This tray carries a 4.3 kg battery pack, 150 x 110 x 152 mm high, low in the keel of a survey boat. Taken from the pack's centre, with x along its length, it rests on four plastic bosses with M4 threads at (±84, ±28) mm. Two upright M6 rods at (±75, 0) mm, in grooves in the pack's ends, guide the pack and hold it down; they need threads in the tray. The keel leaves 120 mm of width. The tray goes in through a 228 mm round hole overhead. Shocks of 5 g act on the pack in any direction, 210 N at its middle, 76 mm up. The place is damp. Yearly need: 150.

I laser cut it from 2 mm aluminium 5052 and bend up two lips, which needs no tooling at this volume. The lips stand 111 mm apart, half a millimetre clear of the pack on each side, and 26 mm high over 126 mm of length. They locate the pack and stiffen the floor. Over them the tray is 115 mm wide.

The ends taper to 78 mm at an overall length of 190 mm. Corner to corner that is 205 mm, so it passes the 228 mm hole flat.

The worst case is the pack tipping sideways: 210 N x 78 / 56 pulls two corners with about 150 N each. The lips end 21 mm from the screws, so half the floor's width carries 3.1 N m there, about 90 MPa against a yield of 190. The floor's middle line is worse. The rods hold the pack there, 28 mm from the pulled screws, so each end carries 4.1 N m. Beside the rod's hole, only 34 mm of sheet is left between the 44 mm hole and the tray's end: about 180 MPa, if the web between the two big holes takes nothing. That is too much: 190 is the typical yield of 5052-H32, but the sheet is only sure to reach 160, so as drawn a shock can leave the floor bent. The two big holes must shrink to 20 mm. That leaves 46 mm of sheet beside each rod's hole, and about 130 MPa.

The 8.7 mm holes take M6 clinch nuts for the rods, as 2 mm of sheet is too thin for a thread. Two 44 mm holes open the floor.

The part in build123d (millimetres):

```python
"""Battery tray."""

from build123d import *

TRAY_T = 2
TRAY_R = 2
BATTERY = (150, 110, 152)
BATTERY_RODS = 150
BATTERY_SCREWS = (168, 56)
BATTERY_LIP = 26
SIDES = (-1, 1)  # the two signs, along x and y alike


def grid(length, width):
    return [(i * length / 2, j * width / 2) for i in SIDES for j in SIDES]


RODS, BATTERY_FEET = [(s * BATTERY_RODS / 2, 0) for s in SIDES], grid(*BATTERY_SCREWS)
BATTERY_TRAY = (BATTERY_SCREWS[0] + 22, BATTERY[1] + 1, BATTERY[0] - 24, BATTERY_SCREWS[1] + 22)  # length, width between the lips, lip length, width of the ends
BATTERY_TRAY_HOLES = [(4.5, BATTERY_FEET), (8.7, RODS), (44, [(-30, 0), (30, 0)])]

length, width, lip, end = BATTERY_TRAY
flat = width / 2 - TRAY_R
with BuildPart() as tray:
    with BuildSketch(Plane.YZ):
        for grown, mode in ((TRAY_T, Mode.ADD), (0, Mode.SUBTRACT)):
            with Locations((0, TRAY_T - grown)):
                RectangleRounded(width + 2 * grown, 2 * BATTERY_LIP, TRAY_R + grown, align=(Align.CENTER, Align.MIN), mode=mode)
        Rectangle(2 * width, 2 * BATTERY_LIP, mode=Mode.INTERSECT)
    extrude(amount=lip / 2, both=True)
    with BuildSketch():
        half = [(lip / 2, -flat), (length / 2, -end / 2), (length / 2, end / 2), (lip / 2, flat)]
        Polygon(*half, *((-x, -y) for x, y in half), align=None)
    extrude(amount=TRAY_T)
    for d, points in BATTERY_TRAY_HOLES:
        with Locations(*points):
            Cylinder(d / 2, 3 * TRAY_T, mode=Mode.SUBTRACT)

result = tray.part
```
